- One link of an endless track for a small indoor robot. Datum: the axis of its own pin; the next pin lies 9 mm along the track.
- Pins: 1.5 mm steel wire, 39.6 long, knurled in the middle. A pin must stay in one link and turn freely in the next.
- Sprocket: two toothed plates 1.5 thick, 9 mm to each side of the track's middle. Teeth are 2.9 wide at the root and pass through the link.
- Idlers: pairs of smooth discs, 1.5 thick, 6 mm to each side of the middle. The track must not wander off them.
- Links fold inward by 30° on the wheels.
- Pull 17 N at a jam.
- Room: 21 mm to each side of the middle.
- Runs dry on benches and smooth floors.
- 760 a year.

The links hinge, slide and run dry, which suits acetal. At 760 a year with fine hinge walls, I mould them.

Five knuckles at one end mesh with four at the other, with 0.2 mm between them. The middle one has a 1.48 mm hole that grips the knurl. All the others are 1.7 mm, so the pin turns freely. The wall round the hole is 0.85 mm. The four knuckles, 17.4 mm wide in all, carry 17 N at 17 / (17.4 × 1.7) = 0.6 MPa, so moulding sets their size, not strength.

Two windows, 3 mm wide, admit the teeth, with 3.6 mm free along the track. The lands inside them stay unbroken for the discs. Two tapered horns, 3.2 mm high, run between the discs with 0.8 mm of play at the foot.

One cross bar stands 0.9 mm below the tread pads for grip. The link is 40 mm wide.

The model, in CadQuery:

```python
"""Track link. Its own pin lies on the y axis, the next link's one pitch along x; -z is the tread."""

import cadquery as cq

SIDES = (-1, 1)  # right, left
LEAD_IN = 0.3
PITCH = 9
TRACK_W = 40
ROW = 9  # the two rows of tooth windows, from the track's middle
KNUCKLE_R = 1.7
KNUCKLE_GAP = 0.2
LEAD_KNUCKLES = [(-20, -16), (-11, -7), (-2.5, 2.5), (7, 11), (16, 20)]
TRAIL_KNUCKLES = [(a[1] + KNUCKLE_GAP, b[0] - KNUCKLE_GAP) for a, b in zip(LEAD_KNUCKLES, LEAD_KNUCKLES[1:])]
WEB_FROM = KNUCKLE_R + KNUCKLE_GAP
WEB_OUT = 1.1
BAR_W, BAR_H, BAR_BEVEL = 1.8, 2.9, 4
PAD_H, PAD_TAPER = 2.0, 0.8
WINDOW_W = 3
HORN_L, HORN_T, HORN_H, HORN_Y = 4, 1.9, 3.2, 3.5
PIN_FREE = 1.7
PIN_TIGHT = 1.48


web_to, bar_to = PITCH - WEB_FROM, WEB_FROM + BAR_W
pad_from = bar_to + PAD_TAPER
link = cq.Workplane("XY", origin=(PITCH / 2, 0, -WEB_OUT)).box(
    web_to - WEB_FROM, TRACK_W, WEB_OUT + KNUCKLE_R, centered=(True, True, False)
)
for x, inward, knuckles in ((0, 1, LEAD_KNUCKLES), (PITCH, -1, TRAIL_KNUCKLES)):
    for y0, y1 in knuckles:
        knuckle = (
            cq.Workplane("XZ", origin=(x, y1, 0))
            .moveTo(0, KNUCKLE_R)
            .threePointArc((-inward * KNUCKLE_R, 0), (0, -KNUCKLE_R))
            .lineTo(inward * WEB_FROM, -KNUCKLE_R)
            .lineTo(inward * WEB_FROM, KNUCKLE_R)
            .close()
            .extrude(y1 - y0)
        )
        link = link.union(knuckle)

# cross bar and tread pads
bar = (
    cq.Workplane("XZ")
    .polyline([(WEB_FROM, 0), (WEB_FROM, -KNUCKLE_R), (WEB_FROM + 0.2, -BAR_H), (bar_to - 0.2, -BAR_H), (bar_to, -KNUCKLE_R), (bar_to, 0)])
    .close()
    .extrude(TRACK_W / 2, both=True)
)
for side in SIDES:  # the bar's ends are bevelled down to the pads
    bevel = (
        cq.Workplane("YZ")
        .polyline([(side * (TRACK_W / 2 - BAR_BEVEL), -BAR_H), (side * TRACK_W / 2, -BAR_H), (side * TRACK_W / 2, -PAD_H)])
        .close()
        .extrude(bar_to)
    )
    bar = bar.cut(bevel)
link = link.union(bar)
pads = [[(pad_from, y0 + PAD_TAPER), (web_to, y0), (web_to, y1), (pad_from, y1 - PAD_TAPER)] for y0, y1 in TRAIL_KNUCKLES]
pads += [[(pad_from, y0), (web_to, y0 + PAD_TAPER), (web_to, y1 - PAD_TAPER), (pad_from, y1)] for y0, y1 in LEAD_KNUCKLES[::2]]
for corners in pads:
    link = link.union(cq.Workplane("XY", origin=(0, 0, -PAD_H)).polyline(corners).close().extrude(PAD_H - WEB_OUT))

# tooth windows
link = link.cut(
    cq.Workplane("XY")
    .pushPoints([((bar_to + PITCH) / 2, side * ROW) for side in SIDES])
    .box(PITCH - bar_to, WINDOW_W, 4 * BAR_H)
)

# guide horns, which run between an idler's discs
for side in SIDES:
    horn = (
        cq.Workplane("XY", origin=(PITCH / 2, side * HORN_Y, KNUCKLE_R))
        .rect(HORN_L, HORN_T)
        .workplane(offset=HORN_H)
        .rect(HORN_L / 2, HORN_T - 0.7)
        .loft()
    )
    link = link.union(horn)

# a pin's knurl bites into the middle knuckle; it is free in all others
link = link.cut(cq.Workplane("XZ").circle(PIN_TIGHT / 2).extrude(TRACK_W / 2, both=True))
link = link.cut(cq.Workplane("XZ", origin=(PITCH, 0, 0)).circle(PIN_FREE / 2).extrude(TRACK_W / 2, both=True))
for side in SIDES:
    bore = (
        cq.Workplane("XY")
        .polyline([
            (0, side * TRACK_W / 2),
            (PIN_FREE / 2 + LEAD_IN, side * TRACK_W / 2),
            (PIN_FREE / 2, side * (TRACK_W / 2 - LEAD_IN)),
            (PIN_FREE / 2, side * TRAIL_KNUCKLES[2][1]),
            (0, side * TRAIL_KNUCKLES[2][1]),
        ])
        .close()
        .revolve(360, (0, 0, 0), (0, 1, 0))
    )
    link = link.cut(bore)

result = link
```
